- Function: joins two upright steel tubes to a robot's deck, as the foot of a welded frame that carries trays and a head.
- Datum: the line of the tubes' outer faces, midway between them; y toward the robot's middle, z up from the deck.
- Tubes: 40 × 20 mm, centred at x = ±58, y = 10. They must stand upright for welding, which is done in a jig that holds the foot by its holes.
- Deck: 8 mm aluminium with M6 threads at x = ±92, y = 12 and 62, and 5 mm dowels at x = ±92, y = 37.
- Load: 150 N horizontally, 922 mm above the deck, either way along y.
- A plastic liner lies 9 mm above the deck over the screws; foot and screw heads (3.3 mm high) must stay under it.
- The frame must return to the same place after service.
- 2,000 a year.

The push gives 150 × 0.922 = 138 N m. Tipping about the foot's inner edge, the two outer screws take about 1,030 N each.

The foot is a flat plate of mild steel, 204 × 80 mm and 8 mm thick, laser-cut, counterbored for its screw heads and welded to the tubes. The bending along the tubes' inner faces sets its thickness. A push toward the robot's middle bends the plate there with 122 N m; over the tubes' 80 mm of width that is 143 MPa against a yield of 235, and the opposite push gives 97. A 5 mm plate would reach 365 and 250 MPa, and a 6 mm plate still 254 at the first push. Each outer screw is 14 mm from the tube's opening. If a strip 24 mm wide carries the bending there, it sees 56 MPa.

With the screw heads on top, the stack would be 11.3 mm high and hit the liner. They lie in counterbores 12 mm wide and 3.5 mm deep instead, and the plate's top passes 1 mm under the liner. That leaves 4.5 mm of steel under each head, so a screw M6 × 12 reaches 7.5 mm into the deck.

The deck's designer is asked to keep the 12 mm long dowels 7 mm deep in the deck; they then reach 5 mm into the foot. The loom's designer is asked to lift the leads that cross the foot between the tubes by 1 mm: the thickest, 4.5 mm with its middle 10 mm above the deck, would overlap the plate by 0.25 mm.

The tubes stand in openings 0.3 mm larger than themselves, so the plate sets their spacing before welding and their ends rest on the deck. The jig must keep them upright: the openings alone would let them lean by over 2°.

One dowel enters a round 5.2 mm hole. The other enters a slot 2 mm longer in x, which takes up welding distortion but still fixes the frame's angle. Powder coating follows welding, with the dowel hole and the slot plugged: a coat of 0.06 to 0.1 mm on each wall would take up most or all of their 0.2 mm of play.

The part in build123d (millimetres):

```python
"""Frame foot."""

from build123d import *

CLEAR = {3: 3.4, 4: 4.5, 5: 5.5, 6: 6.6, 8: 9}  # clearance holes
TUBE_W = 40
TUBE_D = 20
TUBE_WALL = 1.5
TUBE_X = 58
TUBE_PLAY = 0.3
FOOT_W, FOOT_T, FOOT_Y, FOOT_SCREWS = 204, 8, (-4, 76), [(x, y) for x in (-92, 92) for y in (12, 62)]  # y from the tubes' outer face
FOOT_DOWEL, FOOT_DOWEL_AT = (5, 12), (92, 37)
FOOT_SINK = (12, 3.5)  # counterbores that keep the screws' heads under the liner: diameter, depth


def both_sides(*spots):
    return [(sx * x, *rest) for x, *rest in spots for sx in (1, -1)]


def holes(spots, d):
    """Round holes in the sketch that is open."""
    with Locations(*spots):
        Circle(d / 2, mode=Mode.SUBTRACT)


with BuildPart() as foot:
    with BuildSketch():
        with Locations((0, sum(FOOT_Y) / 2)):
            RectangleRounded(FOOT_W, FOOT_Y[1] - FOOT_Y[0], 10)
        holes(FOOT_SCREWS, CLEAR[6])
        with Locations(both_sides((TUBE_X, TUBE_D / 2))):  # the tubes stand in these
            RectangleRounded(TUBE_W + TUBE_PLAY, TUBE_D + TUBE_PLAY, 2 * TUBE_WALL, mode=Mode.SUBTRACT)
        holes([FOOT_DOWEL_AT], FOOT_DOWEL[0] + 0.2)  # a hole and a slot for the deck's dowels
        with Locations((-FOOT_DOWEL_AT[0], FOOT_DOWEL_AT[1])):
            SlotCenterToCenter(2, FOOT_DOWEL[0] + 0.2, mode=Mode.SUBTRACT)
    extrude(amount=FOOT_T)
    with Locations([(x, y, FOOT_T) for x, y in FOOT_SCREWS]):
        Hole(FOOT_SINK[0] / 2, FOOT_SINK[1])

result = foot.part
```
